- Carries the pivot of a fuel nozzle's lever. Three balls hold it in place; when they move in, it must drop 14 mm and shut the valve.
- Datum: lever pivot, plus toward the latch.
- Lever: 4 mm pin, fork 9.4 mm wide.
- Guides: 9.1 mm bush from 14 to 26; 13.5 mm bore from a step at 65 upward.
- Return spring: 11.2 mm outside, 0.8 mm wire, standing on the bush and 53 mm long when fitted.
- An E-clip for a 7 mm groove, 0.9 mm thick, stops the return against a face at 12.
- Balls: 5 mm, three at 120°, centres at 94.3. They move between 5.9 and 4.1 mm from the axis.
- A 6.94 mm latch pin enters from the top and reaches down to 74.
- A plate moves above 101.
- Pull toward the lever: up to 200 N. 20,000 a year.

The pull passes from the pivot pin up to the balls, so this is a tension rod with a cage for a head. Stainless 303 turns and drills easily and stands the weather at its open end.

The shank is 8.94 mm, for the bush and the fork. At 79 it steps out to a 13.34 mm head. That step is the spring's seat, and after 14 mm it lands on the body's step at 65, which ends the drop.

The head is bored 7 mm for the latch pin, 27 mm deep, so the pin's end keeps 1.5 mm of room. Three 5.1 mm holes cross it at 94.3 and guide the balls in a wall of 3.2 mm.

The bore reaches 6.5 mm into the shank and leaves a wall of 0.97 mm there. That is the weakest section: 24 mm², so 200 N gives 8 MPa. A groove just below 12 takes the E-clip.

The model, in CadQuery:

```python
"""Plunger."""

import cadquery as cq

PLUNGER_D, PLUNGER_HEAD_D, PLUNGER_FOOT, PLUNGER_NECK, PLUNGER_TOP = 9, 13.5, -5.5, 79, 99.5
PLUNGER_BORE = 27
GUIDE_END = 12
BALL_HOLE = 5.1
BALL_Z = 94.3
BALL_ANGLES = (0, 120, 240)
PIN_D = 7
PIVOT_HOLE = 4.1


def turned(*corners):
    """An outline of radii and heights, revolved about z."""
    return cq.Workplane("XZ").polyline(corners).close().revolve(360, (0, 0, 0), (0, 1, 0))


r, head = PLUNGER_D / 2 - 0.03, PLUNGER_HEAD_D / 2 - 0.08
plunger = (
    turned((0, PLUNGER_FOOT), (r - 1, PLUNGER_FOOT), (r, PLUNGER_FOOT + 1),
           (r, GUIDE_END - 0.95), (3.5, GUIDE_END - 0.95), (3.5, GUIDE_END), (r, GUIDE_END),  # for a DIN 6799 clip
           (r, PLUNGER_NECK), (head, PLUNGER_NECK), (head, PLUNGER_TOP - 0.5), (head - 0.5, PLUNGER_TOP), (0, PLUNGER_TOP))
    .cut(cq.Workplane("XY", origin=(0, 0, PLUNGER_TOP)).circle(PIN_D / 2).extrude(-PLUNGER_BORE))
)
ball_hole = cq.Workplane("YZ", origin=(0, 0, BALL_Z)).circle(BALL_HOLE / 2).extrude(8)
for a in BALL_ANGLES:
    plunger = plunger.cut(ball_hole.rotate((0, 0, 0), (0, 0, 1), a))
plunger = plunger.cut(cq.Workplane("XZ").circle(PIVOT_HOLE / 2).extrude(PLUNGER_D, both=True))

result = plunger
```
